- Inside a sealed pod: holds battery and ballast down in any attitude, and carries two circuit boards above them.
- Datum: pod axis, z from the pool floor.
- Ballast rings (0.77 kg) end at z = 34. Two posts for 2.9 mm screws stand in their holes at y = ±43 and end at z = 33, so that the screws can clamp the rings.
- Battery (0.33 kg): radius 30.4 over six round lobes of radius 10.8, two of them on the y axis; top at z = 89, on six feet of 25 mm² each. It needs a soft pad above it.
- Protection board 42 × 54, holes at (±15, ±22) for 2.2 mm screws, underside at z = 96.5.
- Main board 60 × 80, holes at (±16, ±31) for 2.9 mm screws, underside at z = 119.
- Motor ends reach in to x = ±32 above the battery.
- Leads from the cells must get out at the sides.
- Dry, warm, beside lithium cells. 50,000 a year.

One bridge can do all of this with two screws. Its feet, 3 mm thick, clamp the ballast; its roof at z = 91 presses the battery through a 3 mm foam pad, which gives up 1 mm. Turned upside down, it holds 11 N of weight and the push of the squeezed pad: about 1.5 N more, if a soft foam takes 10 kPa under the battery's six feet, 150 mm² in all. That is still little for two screws.

I mould it in flame-retardant ABS. The walls are 2.5 mm, and the roof is 42 mm wide, more than 10 mm clear of each motor. The long sides are cut away between the end walls, so the cell leads come straight out. Upright ribs stiffen the joint between feet and end walls, and four ribs under the roof centre the battery. These four stand at y = ±31.9, which leaves 0.15 mm of play; 0.3 mm further in, their corners would bite 0.1 mm into the battery's top holder.

The protection board sits on 3 mm bosses. The main board stands on four 25.5 mm pillars above it, which leaves height for plugs and leads. These pillars are cored from below to keep them from sinking. Every wall leans 1° outward toward the feet, so the core pulls straight out with no slides.

The model, in build123d:

```python
"""Cradle. A bridge that clamps ballast and battery, and carries both boards."""

import math
from build123d import *

DRAFT = 0.7  # degrees, on ribs and bosses; the walls have 1
BOSS_D, PILOT_D, CLEAR_D = 6.6, 2.4, 3.2  # for 2.9 thread-forming screws
EAR_T = 3  # under screw heads
POD_Z = 13
POD_WALL = 3
BALLAST_T = 3
BALLAST_PLATES = 6
BALLAST_POST_Y = 43
POD_FLOOR = POD_Z + POD_WALL
BALLAST_TOP = POD_FLOOR + BALLAST_PLATES * BALLAST_T
CRADLE_Z, CRADLE_T, CRADLE_W, CRADLE_Y = 91, 2.5, 42, 36
MAIN_Z = 119
MAIN_HOLES = [(s * 16, t * 31) for s in (-1, 1) for t in (-1, 1)]
GUARD_Z = 96.5
GUARD_HOLES = [(-15, 22), (15, -22), (-15, -22), (15, 22)]


def tan(degrees):
    return math.tan(math.radians(degrees))


BALLAST_POSTS = [(0, -BALLAST_POST_Y), (0, BALLAST_POST_Y)]


def Turned(*profile, mode=Mode.ADD):
    """A profile of (radius, z) revolved about Z."""
    return BasePartObject(Solid.revolve(Face(Wire.make_polygon([(r, 0, z) for r, z in profile])), 360, Axis.Z), mode=mode)


def Post(d, root, tip, draft=DRAFT, mode=Mode.ADD):
    """A boss, pin or hole: d across at its root, and narrower by the draft at its tip."""
    return Turned((0, root), (d / 2, root), (d / 2 - abs(tip - root) * tan(draft), tip), (0, tip), mode=mode)


def Pilot(mouth, floor, d=PILOT_D):
    """The cored hole for a thread-forming screw, with its lead-in."""
    lead = math.copysign(0.4, floor - mouth)
    return Turned((0, mouth), (d / 2 + 0.4, mouth), (d / 2, mouth + lead), (d / 2 - abs(floor - mouth) * tan(0.55), floor), (0, floor), mode=Mode.SUBTRACT)


def Rib(length, width, root, tip, draft=DRAFT, mode=Mode.ADD):
    """A rib, block or slot: length by width at its root, and smaller by the draft at its tip."""
    way, less = math.copysign(1, tip - root), abs(tip - root) * tan(draft)
    base = Plane((-length / 2, way * width / 2, root), (1, 0, 0), (0, -way, 0))
    return BasePartObject(Solid.make_wedge(length, abs(tip - root), width, less, less, length - less, width - less, base), mode=mode)


def cradle_room():
    with BuildPart() as room:
        Rib(CRADLE_W - 2 * CRADLE_T, 2 * (CRADLE_Y - CRADLE_T), CRADLE_Z, BALLAST_TOP, -1)
        Rib(CRADLE_W + 8, 2 * CRADLE_Y - 14, CRADLE_Z, BALLAST_TOP, -1)
    return room.part


top, foot = CRADLE_Z + CRADLE_T, BALLAST_TOP + EAR_T
with BuildPart() as cradle:
    Rib(CRADLE_W, 2 * CRADLE_Y, top, BALLAST_TOP, -1)
    Rib(18, 2 * BALLAST_POST_Y + 10, foot, BALLAST_TOP, -1)
    with Locations(*[(s * 7.5, t * (CRADLE_Y + 0.5), 0) for s in (-1, 1) for t in (-1, 1)]):
        Rib(2.2, 14, foot, foot + 24)
    add(cradle_room(), mode=Mode.SUBTRACT)
    with Locations(*[(s * 6, t * (CRADLE_Y - 4.1)) for s in (-1, 1) for t in (-1, 1)]):  # centre the battery, with 0.15 of play
        Rib(1.8, 5.4, CRADLE_Z, CRADLE_Z - 11)
    with Locations(*BALLAST_POSTS):
        Post(CLEAR_D, BALLAST_TOP, foot, 0, mode=Mode.SUBTRACT)
    with Locations(*MAIN_HOLES):
        Post(BOSS_D - 0.6, MAIN_Z, top, -DRAFT)
        Pilot(MAIN_Z, MAIN_Z - 10)
        Post(2.6, CRADLE_Z, MAIN_Z - 12, 0.55, mode=Mode.SUBTRACT)
    with Locations(*GUARD_HOLES):
        Post(5, GUARD_Z, top, -DRAFT)
        Pilot(GUARD_Z, CRADLE_Z, 1.8)

result = cradle.part
```
